Design the shaft of a small outrunner motor that drives a propeller directly. Zero is the upper face of the upper bearing; up is positive.

Two 685 bearings (5 mm bore, inner ring 6.9 mm outside) occupy -5 to 0 and -21.5 to -16.5 mm. They are already pressed into the housing when the shaft goes in from above, so no pressing force may cross their balls. Below the lower one there are 3 mm of room.

The rotor's aluminium bell has a 6.00 mm bore from 1.5 to 7.5 mm and must stay true to the bearings. On top of it come a propeller hub 10 mm high with a 5.05 mm bore, a 1 mm washer and an M5 locknut 6.2 mm high.

The propeller pulls up with 30 N; speed reaches 13,000 rpm. Outdoor air with dew. 2,400 a year.

The shaft must enter the bearings by hand, so the journal is ground to 4.99 mm. Its foot stands 0.1 mm below the lower bearing. An M3 thread in the foot takes a washer and screw that hold the rotor in, with that 0.1 mm as end play. The 30 N of thrust pulls on this screw, about 7 MPa in its core.

A 6.8 mm collar rests on the upper inner ring only. Above it a 9 mm flange, lifted 0.3 mm clear of the bearing, supports the bell from below, so the locknut clamps propeller and bell against solid steel. The bell's seat is 6.03 mm, a press fit in the 6.00 mm bore.

The top is 5 mm in diameter with M5 on its last 10 mm. The thread starts inside the hub, and the end stands 1.8 mm above the nut.

Stainless 303 turns and threads easily and resists dew. Journal and seat are ground in one holding, which keeps the bell true.

The model, in CadQuery:

```python
"""Motor shaft. z = 0 is the motor's underside, 24.5 mm below the upper face of the upper bearing, which is the brief's zero."""

import cadquery as cq

MOTOR_H = 32
STATOR_H = 15
STATOR_Z = 9.5
STATOR_TOP = STATOR_Z + STATOR_H
BEARING_BORE = 5
BEARING_W = 5
BEARING_Z = (3, STATOR_TOP - BEARING_W)
END_PLAY = 0.1
JOURNAL_PLAY = 0.01  # the shaft slides through the inner rings by hand
COLLAR_D, COLLAR_H, BELL_BORE, BELL_PRESS = 6.8, 1.5, 6, 0.03
FLANGE_D, FLANGE_T = 9, 1.2  # bears the hub nut's pull under the bell
SHAFT_D = 5
SHAFT_TOP = 51
SHAFT_TAP = 7

BELL_Z = STATOR_TOP + COLLAR_H
SHAFT_FOOT, JOURNAL_D, SEAT_D, SEAT_TOP = BEARING_Z[0] - END_PLAY, BEARING_BORE - JOURNAL_PLAY, BELL_BORE + BELL_PRESS, MOTOR_H - 0.5
SHAFT_BELOW = [(JOURNAL_D / 2 - 0.3, SHAFT_FOOT), (JOURNAL_D / 2, SHAFT_FOOT + 0.3), (JOURNAL_D / 2, STATOR_TOP), (COLLAR_D / 2, STATOR_TOP),
               (COLLAR_D / 2, BELL_Z - FLANGE_T), (FLANGE_D / 2, BELL_Z - FLANGE_T)]
SHAFT_ABOVE = [(FLANGE_D / 2, BELL_Z), (SEAT_D / 2, BELL_Z), (SEAT_D / 2, SEAT_TOP - 0.4), (SEAT_D / 2 - 0.25, SEAT_TOP), (SHAFT_D / 2, SEAT_TOP), (SHAFT_D / 2, SHAFT_TOP - 0.6), (SHAFT_D / 2 - 0.6, SHAFT_TOP)]

shaft = (
    cq.Workplane("XZ")
    .polyline([(0, SHAFT_FOOT), *SHAFT_BELOW, *SHAFT_ABOVE, (0, SHAFT_TOP)])
    .close()
    .revolve(360, (0, 0, 0), (0, 1, 0))
)
foot = cq.Workplane("XY", origin=(0, 0, SHAFT_FOOT))
shaft = shaft.cut(foot.circle(1.5).extrude(SHAFT_TAP))
shaft = shaft.cut(foot.circle(1.25).extrude(SHAFT_TAP + 1.5))

result = shaft
```
